Inside a small servo, a circuit board of 18.8 × 9.4 mm, its corners cut off by 2.9 mm at 45°, must be held against aluminium ledges without a short circuit, and 0.1 mm is left between the two for whatever does this. From the board's centre, the ledges are a motor seat's wall between x −7.7 and −0.6, outside a radius of 4.4 mm about x −5.7, and two ribs from x 5.2 to 6.2, beyond y ±3.6. Wires are soldered through 0.7 mm holes at x 5 (y 0 and ±1.3), x 7 (the same) and x 6.9 (y ±3), which must stay open; 30,000 sets a year.

The gap sets the thickness, 0.1 mm, and the job calls for an insulator that sticks on both sides. Double-sided PET tape does both, and a steel-rule die cuts it in one stroke.

The outline runs from x −7.3, beyond which the board's cut corners clear the ledges, to x 6.3, just past the ribs. It is as wide as the board, so the long edges are covered too. At 6.3 mm it also stops 0.25 mm short of the nearest holes, those at x 6.9.

The three holes at x 5 lie between the ribs. A notch 4.2 mm wide, open at the end and starting at x 4.2, clears them by about 0.45 mm and leaves two tongues for the ribs. One notch is easier to strip out than three small holes, and it forgives a film laid slightly askew. Six corners have a 0.5 mm radius. At the tongues' outer corners, x 6.3 and y ±4.7, that would be too much: it would bare a sliver of each rib under the board's edge, 0.4 mm long and up to 0.2 mm wide, with only 0.1 mm of air between. These two corners are square, so the film covers the ribs out to the board's edge.

The model, in CadQuery:

```python
"""Insulating film."""

import cadquery as cq

FILM_T = 0.1
BOARD_W = 9.4
FILM_FROM, FILM_TO, FILM_NOTCH_X, FILM_NOTCH_W, FILM_CORNER = -7.3, 6.3, 4.2, 4.2, 0.5

notch = cq.Workplane("XY", origin=(FILM_NOTCH_X, 0, 0)).box(
    BOARD_W, FILM_NOTCH_W, FILM_T, centered=(False, True, False)
)

film = (
    cq.Workplane("XY", origin=(FILM_FROM, 0, 0))
    .box(FILM_TO - FILM_FROM, BOARD_W, FILM_T, centered=(False, True, False))
    .cut(notch)
    .edges("|Z")
    .filter(lambda e: e.Center().x < 0 or abs(e.Center().y) < BOARD_W / 2 - 0.1)
    .fillet(FILM_CORNER)  # the tongues' outer corners stay square, to cover the ribs
)

result = film
```
